- Keeps a pipette's calibration nut from turning; a user frees it with a pin from outside, and it cannot get lost.
- Datum: the ledge it stands on, z = 0, and the nut's axis.
- Nut crown: 48 V teeth, outer radius 8.05, 0.5 deep. Its top lies between z 0.75 and 2.25, depending on calibration.
- Handle wall in front: inner radius 9.1, in a track 7.4 wide. A slot 4.4 wide runs from z -0.9 to 4.8. Two openings, 2.8 wide and 1 high, at z 8 and 10.4 can hold it locked or free.
- A seal is stuck over the slot at radius 11.4.
- Counter skirt behind: radius 8.15, with a gap 3.8 wide at the front.
- It is fitted from inside, before the counter.
- 30,000 a year; steam at 121 °C.

A slider with its own spring needs a plastic that bends, so this is one small PP moulding.

Its plate is curved, 0.7 thick at 9 mm radius, and fits between wall and skirt. At 7 mm wide it cannot pass the 4.4 slot, so it is captive once the counter is in. Three teeth on the back fit the crown with 0.05 clearance and reach through the skirt's gap.

The plate's foot is 2.4 high and the travel is 2.4. Lifted, the teeth clear the crown by 0.15 even at its highest setting; lowered, they overlap it by at least 0.75.

A tail 2.4 wide rises to a pip at z 8, which clicks into either opening. Between them it bends about 0.3 mm over 5.6: 1.5 x 0.7 x 0.3 / 5.6² = 1% strain.

The knob, 4.2 wide, fills the slot's width and ends 0.6 under the seal. A 1 mm hole takes the pin. The slot's top stops the knob.

The part in FreeCAD (millimetres):

```python
"""Calibration lock. A slider, shut in behind the handle's wall. Down, three teeth hold the nut's crown; its tail clicks in at both ends."""

import math

import FreeCAD as App
import Part
from FreeCAD import Vector

gate_room = 0.6
label_r = 11.4
lock_w = 4.2
lock_h = 2.4
lock_r = 9
lock_t = 0.7
wing_w = 7
tail_w = 2.4
pip_h = 8
crown = (8.05, 0.5, 48)


def profile(points):
    """Half section through (radius, height) points."""
    corners = [Vector(r, 0, z) for r, z in points]
    return Part.Face(Part.makePolygon(corners + corners[:1]))


def serrated(z, radius, depth, count):
    """A rim of V teeth, with a gap on each axis."""
    corners = []
    for k in range(2 * count):
        r = radius if k % 2 else radius - depth
        angle = math.pi * k / count
        corners.append(Vector(r * math.cos(angle), r * math.sin(angle), z))
    return Part.Face(Part.makePolygon(corners + corners[:1]))


inner, pip = lock_r - lock_t, lock_r + 0.45

ring = profile([(inner, 0), (lock_r, 0), (lock_r, pip_h - 0.7), (pip, pip_h - 0.15), (pip, pip_h + 0.15), (lock_r, pip_h + 0.6), (inner, pip_h + 0.6)])
ring = ring.revolve(Vector(0, 0, 0), Vector(0, 0, 1), 360)
wings = Part.makeBox(wing_w, label_r, lock_h, Vector(-wing_w / 2, -label_r, 0))
tail = Part.makeBox(tail_w, label_r, pip_h + 1, Vector(-tail_w / 2, -label_r, 0))
lock = ring.common(wings.fuse(tail).removeSplitter())

teeth = Part.makeBox(3.1, 1.2, lock_h, Vector(-3.1 / 2, 1 - inner - 1.2, 0))
lock = lock.fuse(teeth).removeSplitter()
lock = lock.cut(serrated(0, crown[0] + 0.05, *crown[1:]).extrude(Vector(0, 0, lock_h)))

slider = Part.makeBox(lock_w, label_r - gate_room - inner - 0.2, lock_h, Vector(-lock_w / 2, gate_room - label_r, 0))
slider = slider.makeFillet(0.8, [e for e in slider.Edges if e.BoundBox.YLength > 1])
lock = lock.fuse(slider).removeSplitter()

# hole for the pin that slides it
lock = lock.cut(Part.makeCylinder(0.5, 3, Vector(0, gate_room - label_r - 1.5, lock_h / 2), Vector(0, 1, 0)))

result = lock
Part.show(result)
```
